The lower end of a toy robot's pen slides up and down in the frame and holds the ink refill; heights here count from the writing point. Two plates guide it in 4.9 mm holes at 12.6 to 15.8 mm and 25.4 to 28.6 mm, the upper with four studs round the hole, 4.8 mm wide at (±4, ±4) and up to 30.3 mm with a 0.3 mm chamfer round the top, which should stop the pen after a 2 mm drop; the barrel above is an 8.8 mm tube from 35.5 mm up, reamed to 6.5 mm for 9 mm. The refill enters from the front with a 2.4 mm shank from 5 to 9 mm, 2.2 mm above that, and a 4.2 mm collar that ends at 5 mm; paper pushes with 1.15 N, a knock on the pen can press 13 N sideways at the lowest plate, all runs dry, and 50,000 are needed a year.

The stem slides dry in plastic holes, so I choose acetal. At 4.7 mm it has 0.1 mm of play a side. It tapers to 4.2 mm at the tip to find its hole.

The sideways knock bends the stem most where it ends, at 30.45 mm: 13 N x 17.9 mm = 233 N mm. With a bore of 3 mm there, that is 27 MPa, well under acetal's yield of about 65 MPa.

Above, a 30° cone widens to the barrel's 8.8 mm. It meets the four studs after 2 mm and also leads the barrel into any guide.

The refill's collar bears on the stem's end, and two ribs in the mouth pinch the shank by 0.045 mm each. An 8 mm spigot with two barbed rings of 6.59 mm bites into the barrel.

The nose is moulded lying in the parting, with a core pin from each end.

The part in build123d (millimetres):

```python
"""Pen nose. The pen's tip is at its origin."""

import math
from build123d import *

PINCH = 0.045  # interference on ribs and barbs
CROSS_RIB = 0.6  # width of the two ribs in the mouth that grip the refill's shank
LEAD_IN = 0.3
OVERLAP = 0.2  # where two features run into each other
DRAFT = 0.6
SLOPE = math.tan(math.radians(DRAFT))
PEN_D = 8.8
PEN_SPIGOT_L = 8
PEN_SPIGOT_BORE = 4
PEN_SPIGOT_D = 6.4
NOSE_RINGS = ((0.3, 5), (6, 6.8))  # from, to: barbed rings that bite into the barrel
PEN_SEAT_D = 6.5  # reamed at both ends of the barrel
STEM_D = 4.7  # runs in the holes of two plates
STEM_TIP = (4.2, 5, 6)  # diameter at its end, height of its end, height where the taper begins: led by the refill's cone, it finds its hole from 1.5 aside
PEN_CONE = 30  # half angle under the collar, which leads the barrel into its guide
PEN_COLLAR_Z = 34
PEN_COLLAR_H = 1.5
REFILL_SHANK = (2.4, 4)  # across, long: it goes into the nose from the front
REFILL_RIB = (0.6, 1.6)  # lead-in and length of two ribs in the nose's mouth, which take up the shank's scatter and hold it with about 20 N
REFILL_PLAY = 0.025  # on the shank's radius


def outline(points):
    """A half section (radius, height), to be revolved about z."""
    with BuildSketch(Plane.XZ) as section:
        with BuildLine():
            Polyline(*points, close=True)
        make_face()
    return section.sketch


tip_d, tip, taper = STEM_TIP
ramp, rib_l = REFILL_RIB
bore, grip = REFILL_SHANK[0] / 2 + REFILL_PLAY, REFILL_SHANK[0] / 2 - PINCH
cone = PEN_COLLAR_Z - (PEN_D - STEM_D) / 2 / math.tan(math.radians(PEN_CONE))
shoulder = PEN_COLLAR_Z + PEN_COLLAR_H
core, crest = PEN_SPIGOT_D / 2, PEN_SEAT_D / 2 + PINCH
barbs = [(r, shoulder + z) for back, front in NOSE_RINGS for r, z in ((core, back), (crest, back), (crest, front))]
with BuildPart() as piece:
    revolve(outline([(bore, tip), (tip_d / 2, tip), (STEM_D / 2, taper), (STEM_D / 2, cone), (PEN_D / 2, PEN_COLLAR_Z), (PEN_D / 2, shoulder), (core, shoulder), *barbs,
                     (crest - LEAD_IN, shoulder + PEN_SPIGOT_L), (PEN_SPIGOT_BORE / 2, shoulder + PEN_SPIGOT_L), (PEN_SPIGOT_BORE / 2 - SLOPE * PEN_SPIGOT_L, shoulder),
                     (bore + SLOPE * (cone - tip), cone)]), Axis.Z)
    with BuildSketch(Plane.XY.offset(tip)):
        Rectangle(2 * (bore + OVERLAP), CROSS_RIB)
        Circle(grip, mode=Mode.SUBTRACT)
    extrude(amount=rib_l)
    revolve(outline([(0, tip), (bore + LEAD_IN, tip), (grip, tip + ramp), (0, tip + ramp)]), Axis.Z, mode=Mode.SUBTRACT)

result = piece.part
```
